Links between a motor's coils run within 0.6 mm of an earthed aluminium wall, at up to 325 V and about 130 °C, and this part insulates the wall. The wall is a flat floor inside a 59 mm bore, with a bearing hole in its middle that is 27 mm wide at the mouth. Two soft bushes, 14 mm outside and 12 inside, end flush with the wall, 22.5 mm from the axis at 240° and 300°; the stator's plugs pass through them, and the bushes must not slip out toward the winding. One goes into each of 2,000 motors a year.

With so little room, the wall gets a flat sheet of 0.25 mm aramid-polyester-aramid laminate, PET at the core, good for 155 °C. It is cut in one stroke of a steel-rule die.

The ring is 58 mm across, so it drops into the 59 mm bore without buckling. Its 27 mm hole leaves the bearing's mouth open.

At each bush a notch follows a 12 mm round about the bush's centre and narrows to a mouth 6 mm wide at the rim. The round matches the bush's bore, so a plug passes without catching. The bush is 14 mm outside, and the notch's edge covers 1 mm of its wall, which keeps it in its hole, since the film is glued to the bearing wall. The notches are open at the rim, since round holes there would leave only a thread of film outside them. Straight sides, 12 mm apart out to the rim, would leave the aluminium bare in both outer corners of each notch, nearly 3 mm from bush to bore, and the outermost link, 28.2 mm from the axis, would pass over it within 0.6 mm. With the narrow mouth, film covers those corners, and across the mouth the bush itself shields the aluminium under the link.

The model, in CadQuery:

```python
"""Rear insulating ring. Film on the bearing wall. The stator's plugs pass its two notches, whose rims keep the bushes in."""

import cadquery as cq

LINER_T = 0.25
INSULATOR_D, REAR_INSULATOR_BORE = 58, 27
BUSH_R, BUSH_ANGLES = 22.5, (300, 240)  # phases, thermistors
BUSH_BORE, MOUTH_W = 12, 6  # a wider mouth would bare the wall beside the bush

ring = cq.Workplane("XY").circle(INSULATOR_D / 2).circle(REAR_INSULATOR_BORE / 2).extrude(LINER_T)

mouth = cq.Workplane("XY", origin=(BUSH_R, 0, 0)).box(
    BUSH_BORE, MOUTH_W, LINER_T, centered=(False, True, False)
)
notch = cq.Workplane("XY", origin=(BUSH_R, 0, 0)).circle(BUSH_BORE / 2).extrude(LINER_T).union(mouth)

for angle in BUSH_ANGLES:
    ring = ring.cut(notch.rotate((0, 0, 0), (0, 0, 1), angle))

result = ring
```
